Grease must stay in a robot's gear while the motor shaft spins through the seal at 3,000 rpm. The shaft itself is not hard enough for the seal's lip, so give the lip something to run on.

Put z = 0 at the end face of the gear's wave generator, which sits on the shaft. At z = 6 is the inner ring of a ball bearing. Your part fills the space between and passes up to 160 N of thrust from one to the other. The shaft there is Ø25.01, ground to 25 k5, starting at z = 0.5; below that it is Ø24. The seal is a standard 28 × 35 × 4 in NBR. It occupies z = 1 to 5, its lip touches at 1.5 to 2, and it is slid on from the wave generator's side after your part is in place. Two per arm, 2,400 a year.

The lip rubs at π × 0.028 × 50 = 4.4 m/s, so the track must be hard and smooth. I make a ring of 100Cr6, turned, hardened to about 60 HRC and plunge ground, which leaves no spiral marks to pump grease out.

It is Ø28 for the seal and 6 mm long to fill the space. The bore is 24.985 mm, 0.025 mm under the shaft. This grip keeps the ring from creeping and closes the path beneath it. With the bore to N6 and the shaft to k5, it lies between 0.013 and 0.035 mm. The hoop stress stays below 0.035 / 25 × 210 GPa = 294 MPa, harmless in this steel.

The seal arrives from the wave generator's side, so that edge has a 25° lead-in. It rises 0.4 mm within 0.9 mm and ends before the lip's place at 1.5 mm. About 0.8 mm of flat face remains inside it, 67 mm², so 160 N presses with only 2.4 MPa.

The model, in build123d:

```python
"""Large track ring."""

import functools
import math
from collections import namedtuple
from build123d import *

PITCH = {2.5: 0.45, 3: 0.5, 4: 0.7, 5: 0.8, 6: 1, 8: 1, 20: 1.5}
SUNK_HEAD = 2.24  # ISO 10642: head over thread diameter
DRILL_POINT = 118
BEARING_GRIP = 0.01
TRACK_GRIP = 0.025  # N6 on the k5 journal
LEAD_IN = 0.5
SEAL_LEAD = 25  # degrees, on every edge that a lip or an O-ring passes
O_RING_SQUEEZE = 0.25
EDGE = 0.3
FLANGE_RIM = 3
FLANGE_PLATE = 3.5  # leaves 3.2 under the skirt for a spanner
SEAM_WIDTH, SEAM_GAP = 4, 0.3  # the rubber ring, and its gap to the flange
RUBBER = 1.2  # rings and bands
SKIRT_LIP = 0.6  # centres the rubber ring
SLIDE_WALL = 1
SPACER_PILOT = 3
PILOT_LIP = 3  # of the spacer round the roller bearing, and of the front shield round the spline
CAN_WALL = 1.25
REAR_PLATE = 6
SHIELD_WEB = 1  # between the lip seal and the fixed bearing
CLAMP_RING = (5.5, 1)
WAVE_HEIGHT = (1.7, 1)  # free and fitted, over the floating bearing
CAM_GAP = 1  # from wave generator to front shield
NOSE = (-7, -2.5)  # of the rotor shaft, for the seal sleeve: from, to
TUBE_SEAL_W = 3
MAGNET_OVERHANG = 2
BRAKE_SPIGOT, BRAKE_FOOT = 1.5, 3
CODE_RING, CODE_HUB, CODE_GAP = 2, 0.5, 0.5
READER, READ_HEAD = 1, 1
SINK_PLATE = 2
PAD = (0.5, 0.4, 150)  # thermal pad: free and fitted thickness, degrees that it spans
SLEEVE = 4
BOARD = 1.6
GUARD = 1
GROMMET_LIP = 1.2
WIRE_GRIP, BUSH_HEAD = 2.5, 0.5
CAP_SEAT = 7  # screw seats below the crown
JOINT_SIZES = dict(
    name=("Large", "Middle", "Small"),
    radius=(58.5, 47.5, 37),
    blend=(61, 51.5, 41),  # where the crotch runs out, along both axes
    face=(-68.5, -59.5, -49.5),  # the output flange's seat
    rim=(42, 36, 28),  # the slanted rim, on the axis
    slant=(20, 20, 22.5),
    crown=(74, 68, 63.5),
    cap_screw_r=(50.5, 42, 30.5),
    cap_angles=((45, 135, 225, 315), (45, 135, 225, 315), (60, 180, 300)),
    # housing and ports
    wall=(3.5, 3.5, 3.5),
    web=(7.5, 7.5, 6.5),
    barrel_r=(48, 39, 28.5),  # at the web
    gusset=(12, 0, 0),  # how far the two outer ribs run out up the wall
    rib_angles=((90, 135, 180, 225, 270), (90, 135, 180, 225, 270), (120, 180, 240)),
    lug_angles=((20, 90, 180, 270, 340), (20, 90, 180, 270, 340), (25, 120, 240, 335)),
    port_bore=(95, 73, 56),
    port_ring=(9, 9, 7),
    seam_r=(52, 41, 31.3),
    seam_bolts=((12, 4, 12), (10, 4, 12), (8, 3, 10)),  # count, thread, length
    spigot_d=(105, 85, 64),
    link_screws=((12, 5, 12), (10, 4, 10), (8, 4, 10)),
    # crossed roller bearing, with width and bolt circles to order
    roller_d=(65, 53, 37),
    roller=(5, 3.5, 2),
    roller_h=(15, 13, 11),
    roller_thread=(6.5, 5, 5),
    output_r=(25, 21, 14.5),
    output_screws=((12, 5, 12), (10, 4, 10), (6, 3, 8)),
    # strain wave set, with bore, pilot collar and bolt circles to order
    frame=(25, 20, 14),
    ratio=(120, 100, 80),
    gear_d=(85, 70, 50),  # roller bearing, circular spline and stator alike
    gear_bore=(20, 16, 11),
    spline_w=(10, 7.5, 6),
    gear_r=(37.5, 31, 22.5),
    gear_screws=((12, 4, 40), (12, 3, 35), (8, 2.5, 30)),
    cup_d=(63.5, 50.8, 35.6),
    cup_length=(32, 29, 24),
    cup_way=(67, 54, 39),  # the spline's collar, and the bore of the gear room's O-rings
    cord=(1, 1, 0.6),
    groove_w=(1.5, 1.5, 1),
    cup_boss=((48, 4), (39, 3), (27.5, 3)),
    cup_r=(18, 14.5, 10),
    cup_screws=((10, 6, 12), (10, 5, 10), (10, 3, 8)),
    # motor and shaft
    stack=(13, 10, 8),
    winding=(5.5, 5, 4),
    stator_bore=(63, 51, 35),
    rotor_bore=(51, 40, 26),
    bearing_code=(6805, 6804, 6802),
    journal=(25, 20, 15),
    bearing_d=(37, 32, 24),
    bearing_w=(7, 7, 5),
    track_d=(28, 24, 18),
    seal_d=(35, 32, 24),
    seal_w=(4, 4, 3),
    circlip=((22.9, 1.2), (18, 1.2), (13.4, 1)),  # DIN 471: groove, thickness
    front_plate=(4, 3, 3),
    rear_shoulder=(1.5, 1.5, 2),
    wave_washer=((4, 0.35, 36), (4, 0.3, 37), (3, 0.25, 18)),  # waves, strip, newtons as fitted
    square=(21, 17, 13),  # across the flats that drive brake disc and motor code ring
    ring_seat=(23, 18.5, 13.8),
    shaft_bore=(14, 14, 11),
    nose_d=(18, 18, 13),
    # cable tube with its seal and bearing
    tube_d=(13, 13, 10),
    tube_bore=(10, 10, 7),
    tube_seal_d=(19, 19, 14),
    tube_bearing_code=(6701, 6701, 679),
    tube_bearing=((12, 18, 4), (12, 18, 4), (9, 14, 4.5)),
    # brake, encoders, heat sink, boards and wires
    brake_r=(28, 27, 19),
    brake_h=(16, 11, 11),
    code_r=(19, 16, 12),
    electrics=("Arm", "Arm", "Wrist"),
    small_thread=(3, 3, 2.5),
    pillar_r=(32, 32, 22.5),
    leg_w=(20, 20, 17),
    leg_screw_angle=(11, 11, 13),  # beside the board's screw
    pad_r=(26.5, 26.5, 18.5),
    board_r=(37.5, 37.5, 26.5),
    board_hole=(22, 22, 17.5),
    plug_r=(27, 27, 17),
    motor_plug_r=(33, 33, 22.5),
    plug_pitch=(3.5, 3.5, 2.5),
    plug_pin=(1.7, 1.7, 1.2),
    plug_w=(6, 6, 5),
    plug_h=(16, 16, 14),
    lead_r=(35, 31.5, 21.5),
    lead_d=(2, 1.8, 1.4),
    wire_way=(50.3, 41.5, 31.3),
    # ratings: N m at the joint, degrees a second
    rated=(126, 56, 14),
    peak=(200, 107, 30),
    speed=(150, 180, 230),
)


class JointSize:
    """One column of JOINT_SIZES, with the levels that stack up from the output flange."""

    def __init__(s, column):
        vars(s).update({key: row[column] for key, row in JOINT_SIZES.items()})
        s.bore_r = s.gear_d / 2
        s.pilot = s.output_screws[1]  # as deep as the screws' heads
        s.hub_d = s.gear_bore + 4
        s.bearing = (s.journal, s.bearing_d, s.bearing_w)
        s.tube_end = s.tube_bearing[0]
        s.bush_d = s.tube_d - 1.5
        s.shaft_end = s.journal - 1
        s.shaft_neck = s.journal - 0.2
        s.spacer_r = s.bore_r + 2
        s.can_r = s.bore_r + CAN_WALL
        s.lug_r = s.bore_r + 4.5
        s.brake_screw_r = s.brake_r - 3
        s.reader_r = s.brake_r - EDGE
        s.sink_r = s.pillar_r + s.small_thread + 1
        s.side_plug_r = s.board_r - 4
        s.slide_r = s.radius - RUBBER - SLIDE_WALL
        s.gland = s.cord * (1 - O_RING_SQUEEZE)
        s.hub_step = round(2 * (s.hub_d - 2 * s.gland)) / 2
        s.clamp_r = s.bearing_d / 2 + CLAMP_RING[0]
        s.skirt = s.face + FLANGE_RIM + SEAM_GAP + SEAM_WIDTH - SKIRT_LIP
        s.roller_z = s.face + FLANGE_PLATE
        s.roller_top = s.roller_z + s.roller_h
        s.cup_z = s.roller_top - 1
        s.gear_top = s.cup_z + s.cup_length
        s.web_top = s.gear_top - s.spline_w
        s.web_z = s.web_top - s.web
        s.spacer_top = s.web_z + SPACER_PILOT
        s.tube_seal_z = s.web_top + NOSE[0] - TUBE_SEAL_W
        s.front_z = s.gear_top + s.seal_w + SHIELD_WEB
        s.front_top = s.front_z + s.bearing_w
        s.rotor_z = s.front_top + CLAMP_RING[1] + 2
        s.stack_z = s.rotor_z + MAGNET_OVERHANG
        s.barrel_step = s.gear_top - PILOT_LIP - LEAD_IN
        s.rotor_top = s.stack_z + s.stack + MAGNET_OVERHANG
        s.rear_z = s.rotor_top + s.rear_shoulder
        s.rear_top = s.rear_z + s.bearing_w
        s.deck = s.rear_top + WAVE_HEIGHT[1] + BRAKE_SPIGOT
        s.lug_top = s.deck - REAR_PLATE
        s.barrel_top = s.lug_top - 3
        s.motor_ring_z = s.deck + s.brake_h + CODE_GAP
        s.reader_z = s.motor_ring_z + CODE_RING + CODE_GAP + READ_HEAD
        s.pillar = round(s.reader_z - s.deck - BRAKE_FOOT)
        s.output_ring_z = s.reader_z + READER + READ_HEAD + CODE_GAP
        s.sink_z = s.output_ring_z + CODE_RING + CODE_HUB
        s.pad_z = s.sink_z + SINK_PLATE
        s.board_z = s.pad_z + PAD[1]
        s.board_top = s.board_z + BOARD
        s.guard_z = s.board_top + SLEEVE
        s.tube_length = s.sink_z + s.tube_bearing[2] + LEAD_IN - s.face
        s.bush_z = s.face - s.pilot - BUSH_HEAD
        s.grommet_top = s.guard_z + GUARD + GROMMET_LIP
        s.liner = s.guard_z - GROMMET_LIP - EDGE - s.bush_z - WIRE_GRIP
        s.seat = s.crown - CAP_SEAT


LARGE, MIDDLE, SMALL = map(JointSize, range(3))
Drilled = namedtuple("Drilled", "place d depth kind through", defaults=("plain", True))


def eased(corners):
    """A closed outline from corners (r, z), (r, z, chamfer) or (r, z, "R", radius).

    Gives (r, z, radius of the arc that ends there; positive turns left)."""
    out = []
    for before, (r, z, *ease), after in zip(corners[-1:] + corners, corners, corners[1:] + corners[:1]):
        here = Vector(r, z)
        come, go = (here - Vector(*before[:2])).normalized(), (Vector(*after[:2]) - here).normalized()
        if not ease:
            out.append((r, z, 0))
            continue
        turn = math.atan2(come.cross(go).Z, come.dot(go))
        radius = math.copysign(ease[1], turn) if ease[0] == "R" else 0
        reach = radius * math.tan(turn / 2) if radius else ease[0]
        start, end = here - come * reach, here + go * reach
        out += [(start.X, start.Y, 0), (end.X, end.Y, radius)]
    return out


def half_section(corners):
    points = eased(corners)
    with BuildSketch(Plane.XZ) as sketch:
        with BuildLine():
            for start, (r, z, radius) in zip(points[-1:] + points, points):
                if radius:
                    RadiusArc(start[:2], (r, z), -radius)
                else:
                    Line(start[:2], (r, z))
        make_face()
    return sketch.sketch


def ramp(rise):
    """Length of a seal's lead-in that rises so far."""
    return rise / math.tan(math.radians(SEAL_LEAD))


def pilot_drill(hole):
    """Diameter and full depth of the drill that goes first."""
    if hole.kind == "tapped":
        return hole.d - PITCH[hole.d], hole.depth + (0 if hole.through else 3 * PITCH[hole.d])
    if hole.kind == "reamed":
        return round(hole.d - 0.2, 1), hole.depth + (0 if hole.through else 1)
    return hole.d, hole.depth


@functools.cache
def hole_shape(*sizes):
    hole = Drilled(None, *sizes)
    r, (drill, deep) = hole.d / 2, pilot_drill(hole)
    mouth, floor = [(r, 0), (0, 0)], [(0, -hole.depth), (r, -hole.depth)]
    if hole.kind == "sunk":
        sink = SUNK_HEAD * math.floor(hole.d) / 2 + EDGE
        mouth = [(r, r - sink), (sink + 1, 1), (0, 1)]
    if not hole.through and hole.kind != "flat":
        tip = drill / 2 / math.tan(math.radians(DRILL_POINT / 2))
        floor = [(0, -deep - tip), (drill / 2, -deep), (drill / 2, -hole.depth), (r, -hole.depth)]
    with BuildPart() as shape:
        revolve(half_section(floor + mouth), Axis.Z)
    return shape.part


def drillings(holes):
    return [hole.place * hole_shape(*hole[1:]) for hole in holes]


def turned(profile, holes=()):
    with BuildPart() as piece:
        revolve(half_section(profile), Axis.Z)
        if holes:
            add(drillings(holes), mode=Mode.SUBTRACT)
    return piece.part


def track_length(s):
    return s.front_z - s.gear_top + CAM_GAP


def track_bore(s):
    return s.journal + BEARING_GRIP - TRACK_GRIP


def track_ring_profile(s, stock=0):
    """The lip seal's hardened track. It goes on behind the fixed bearing, whose inner ring the wave generator holds up through it."""
    bore, r, low, top = track_bore(s) / 2 - stock, s.track_d / 2 + stock, -stock, track_length(s) + stock
    tip, ease = s.track_d / 2 - 0.4 - stock / ramp(1), EDGE + 2 * stock
    return [(bore, low, ease), (tip, low), (r, low + ramp(r - tip)), (r, top, ease), (bore, top, ease)]


s = LARGE

result = turned(track_ring_profile(s))
```
